Behind the 60 mm wide suction mouth of a small floor robot, something has to hold back the crumbs that the air misses. It trails across hard floors with tile joints and must give way there, but must not brake the robot on level floor.

Sizes in mm, z from the floor, x forward from the middle of the slit:

- Bottom panel: z 7 to 8.8, with a slit 1.4 wide and 76.6 long.
- Three round bosses, 4.6 across, stand on the panel at x -4.6, y 0 and ±28.
- A flat strip is screwed down over the panel with its underside at z 10.3, from x -8.7 forward past the slit.
- The suction nozzle's rear wall stands at x 1.8.
- 200,000 a year.

Soft TPE bends over a tile joint and springs back, and it moulds to shape in one shot. The section is an L: a blade that hangs through the slit, and a flange that lies on the panel.

The blade is 76 mm long, 8 mm wider than the mouth on each side. It is 1.2 mm thick at the slit and 0.65 mm at the tip, so it bends most easily near the floor. Unclamped, it ends 0.6 mm above the floor (`SCRAPER_Z`). The blade hangs from the flange's front edge, over the open slit, where no panel holds it up, so the strip pushes it down by up to 10.6 - 10.3 = 0.3 mm. A blade that ended at z 0.3 would lose its whole gap and could drag on level ground; this one keeps 0.6 - 0.3 = 0.3 mm off the floor once clamped, and still stops crumbs.

The flange is 9 mm deep and 1.8 mm thick. The strip leaves 1.5 mm, so it squeezes the flange by a sixth and grips it along its whole length. Three 4.8 mm holes drop over the bosses and locate the piece, so it needs no fastening of its own.

The model, in CadQuery:

```python
"""Scraper. Its flange is drawn free; the clamp strip squeezes it by a sixth.

x is forward from the robot's middle, so the middle of the slit lies at x 12.1; z is up from the floor.
"""

import cadquery as cq

WALL = 1.8  # shells
THIN = 1.5  # inner pieces
BOTTOM_Z = 7
FLOOR_Z = BOTTOM_Z + WALL
SCREW_BOSS = 4.8
SCRAPER_X, SCRAPER_T, SCRAPER_L, SCRAPER_Z = 11.5, 1.2, 76, 0.6  # the clamp strip pushes the tip down by up to SCRAPER_SQUEEZE
STRIP_X = 3.7
SCRAPER_SQUEEZE = 0.3
STRIP_SCREWS = [(7.5, y) for y in (-28, 0, 28)]

front, top = SCRAPER_X + SCRAPER_T, FLOOR_Z + THIN + SCRAPER_SQUEEZE
scraper = (
    cq.Workplane("XZ")
    .polyline([(STRIP_X, FLOOR_Z), (SCRAPER_X, FLOOR_Z), (SCRAPER_X + 0.15, SCRAPER_Z), (front - 0.4, SCRAPER_Z),
               (front, FLOOR_Z), (front, top), (STRIP_X, top)])
    .close()
    .extrude(SCRAPER_L / 2, both=True)
    .faces(">Z")
    .workplane(origin=(0, 0, top))
    .pushPoints(STRIP_SCREWS)
    .hole(SCREW_BOSS)
)

result = scraper
```
